Between a reducer's ring gear and its motor adapter sits this housing, which centres both rotors; z = 0 is its shoulder on the 40 mm ring, positive toward the motor. On the ring side it enters a 34.5 H6 recess 7.2 mm deep, beyond which the teeth leave 31.8 mm, and is held by four radial M2.5 × 6 screws (the first on top) at z = −4, tips 13.8 mm from the axis, and clocked by a 2 mm dowel at z = −3.5 and 225 degrees; a 21 × 5 mm bearing must float at z = −8.5 to −3.5 under 145 N, and a 24 × 6 mm bearing sits at z = 2 to 8 with a 1.2 mm bore circlip. The adapter meets it at z = 11 with a 26.5 H7 bore, four M2.5 screws reaching 4.5 mm in on a 33 mm circle, the first at 30 degrees, and a 2 mm dowel on that circle at 255, while a 22 mm collar spins from z = 11.5; grease must stay in, for 1,800 units a year.

Everything here hangs on one axis, so the register, both bearing seats and the spigot are turned in one chucking from 6061-T6 bar; drilling, tapping and reaming follow.

The floating bearing reaches deeper than the recess, so a 28 mm nose carries its 21.01 mm seat in between the ring's teeth, 1.9 mm clear of them, with a 3.5 mm wall. The same bore steps up to 24 mm at z = 2 for the second bearing, with a groove behind it for the circlip.

The spigot is 34.51 mm, a light press. It is thick enough for blind threads, so the radial screws open no path for grease. Outside, 38 mm leaves 1.25 mm of metal beyond the adapter's threads, and 0.75 mm at the chamfered edge. The adapter centres on a register of 26.48 mm, 1.5 mm high, whose 24.5 mm mouth clears the spinning collar by more than 1 mm.

The model, in build123d:

```python
"""Input housing. z = 0 is the shoulder that meets the ring body. One stepped bore centres both the carrier and the sun."""

import math
from build123d import *

BREAK = 0.2  # broken edge
EDGE = 0.3  # chamfer
LEAD = 0.5  # lead-in of spigots and seats
FRONT_BEARING_W = 8
CARRIER_BEARING_D = 21
BEARING_D, BEARING_W = 24, 6  # 6901 on the input hub, seat H7
CARRIER_SEAT_D = CARRIER_BEARING_D + 0.01  # G6
BORE_GROOVE_W = 1.3
BORE_GROOVE_D = 25.2
RING_L = 29
REAR_RECESS_D = 34.5
REAR_SPIGOT_D = REAR_RECESS_D + 0.01
SPIGOT_L = 6.5
BODY_SCREWS = 4  # round the spigot
BODY_SCREW_D = 2.5
BODY_SCREW_PITCH = 0.45
REAR_SCREW_Z = 4  # from the ring's rear end
BODY_THREAD_L = 4.3  # full thread, in a blind hole
BODY_DRILL_L = 5
DOWEL_D = 2
DOWEL_IN = 3
DOWEL_HOLE_D = DOWEL_D - 0.01
DOWEL_ANGLE, DOWEL_Z = 225, 3.5  # between two screws; from the ring's ends
ADAPTER_DOWEL_ANGLE = 255
FLANGE_T = 6
NECK_L = 4
LIP_T = 1.5
HOUSING_D = 38
HOUSING_L = 11
HOUSING_NOSE_D = 28  # reaches into the ring's teeth, round the carrier's bearing
INPUT_SEAT_Z = 2  # keeps the bearing clear of the sun's press fit
HOUSING_MOUTH_D = 24.5
REGISTER_L = 1.5  # centres the adapter
ADAPTER_BORE = 26.5  # H7
REGISTER_D = ADAPTER_BORE - 0.02
ADAPTER_PCD = 33
ADAPTER_SCREW_ANGLE = 30  # the screws miss the hole in the adapter's side that leads to the collar's screw
ADAPTER_SCREW_D = 2.5
ADAPTER_SCREW_PITCH = 0.45
ADAPTER_THREAD_L, ADAPTER_DRILL_L = 5.5, 6.5
FRONT_SHOULDER_L = 2.5
FRONT_CHEEK_T, REAR_CHEEK_T = 4.8, 3
WINDOW_L = 10.2
REAR_SHOULDER_L = 0.5
RING_AT = FLANGE_T + NECK_L
HOUSING_AT = RING_AT + RING_L
FRONT_BEARING_AT = LIP_T
SHOULDER_AT = FRONT_BEARING_AT + FRONT_BEARING_W
CARRIER_AT = SHOULDER_AT + FRONT_SHOULDER_L
WINDOW_AT = CARRIER_AT + FRONT_CHEEK_T
CAGE_END = WINDOW_AT + WINDOW_L + REAR_CHEEK_T
CARRIER_BEARING_AT = CAGE_END + REAR_SHOULDER_L
HOUSING_NOSE_L = HOUSING_AT - CARRIER_BEARING_AT  # from the shoulder
UP = (Align.CENTER, Align.CENTER, Align.MIN)


def section(*corners):
    """Half section of a turned piece. A corner is (diameter, z), (diameter, z, chamfer) or (diameter, z, 0, radius)."""
    face = Face(Wire.make_polygon([(d / 2, 0, z) for d, z, *_ in corners]))
    for d, z, *edge in corners:
        if edge:
            vertex = face.vertices().sort_by_distance((d / 2, 0, z))[:1]
            face = face.chamfer_2d(edge[0], edge[0], vertex) if edge[0] else face.fillet_2d(edge[1], vertex)
    return face


def polar(r, degrees):
    return r * math.cos(math.radians(degrees)), r * math.sin(math.radians(degrees))


def round_body(r, z):
    """Places of the body screws: on radius r, z pointing outward."""
    return [Rot(0, 0, k * 360 / BODY_SCREWS) * Pos(0, r, z) * Rot(-90, 0, 0) for k in range(BODY_SCREWS)]


def dowel_place(r, z):
    """Place of a spigot's dowel: on radius r, z pointing outward."""
    return Rot(0, 0, DOWEL_ANGLE) * Pos(r, 0, z) * Rot(0, 90, 0)


def on_circle(pcd, count, first):
    return [polar(pcd / 2, first + k * 360 / count) for k in range(count)]


ADAPTER_HOLES = on_circle(ADAPTER_PCD, 4, ADAPTER_SCREW_ANGLE)
ADAPTER_DOWEL = polar(ADAPTER_PCD / 2, ADAPTER_DOWEL_ANGLE)

end = HOUSING_L + REGISTER_L
with BuildPart() as housing:
    revolve(section(
        (CARRIER_SEAT_D, -HOUSING_NOSE_L, EDGE), (HOUSING_NOSE_D, -HOUSING_NOSE_L, EDGE), (HOUSING_NOSE_D, -SPIGOT_L),
        (REAR_SPIGOT_D, -SPIGOT_L, LEAD), (REAR_SPIGOT_D, 0),
        (HOUSING_D, 0, BREAK), (HOUSING_D, HOUSING_L, LEAD), (REGISTER_D, HOUSING_L), (REGISTER_D, end, EDGE),
        (HOUSING_MOUTH_D, end), (HOUSING_MOUTH_D, end - LEAD), (BEARING_D, end - 2 * LEAD),
        (BEARING_D, INPUT_SEAT_Z), (CARRIER_SEAT_D, INPUT_SEAT_Z)), Axis.Z)
    with Locations((0, 0, INPUT_SEAT_Z + BEARING_W)):
        Cylinder(BORE_GROOVE_D / 2, BORE_GROOVE_W, align=UP, mode=Mode.SUBTRACT)
    with Locations(*round_body(REAR_SPIGOT_D / 2, -REAR_SCREW_Z)):
        Hole(BODY_SCREW_D / 2, BODY_THREAD_L)
        Hole((BODY_SCREW_D - BODY_SCREW_PITCH) / 2, BODY_DRILL_L)
    with Locations(*[(x, y, HOUSING_L) for x, y in ADAPTER_HOLES]):
        Hole(ADAPTER_SCREW_D / 2, ADAPTER_THREAD_L)
        Hole((ADAPTER_SCREW_D - ADAPTER_SCREW_PITCH) / 2, ADAPTER_DRILL_L)
    with Locations(dowel_place(REAR_SPIGOT_D / 2, -DOWEL_Z), Pos(*ADAPTER_DOWEL, HOUSING_L)):
        Hole(DOWEL_HOLE_D / 2, DOWEL_IN)

result = housing.part
```
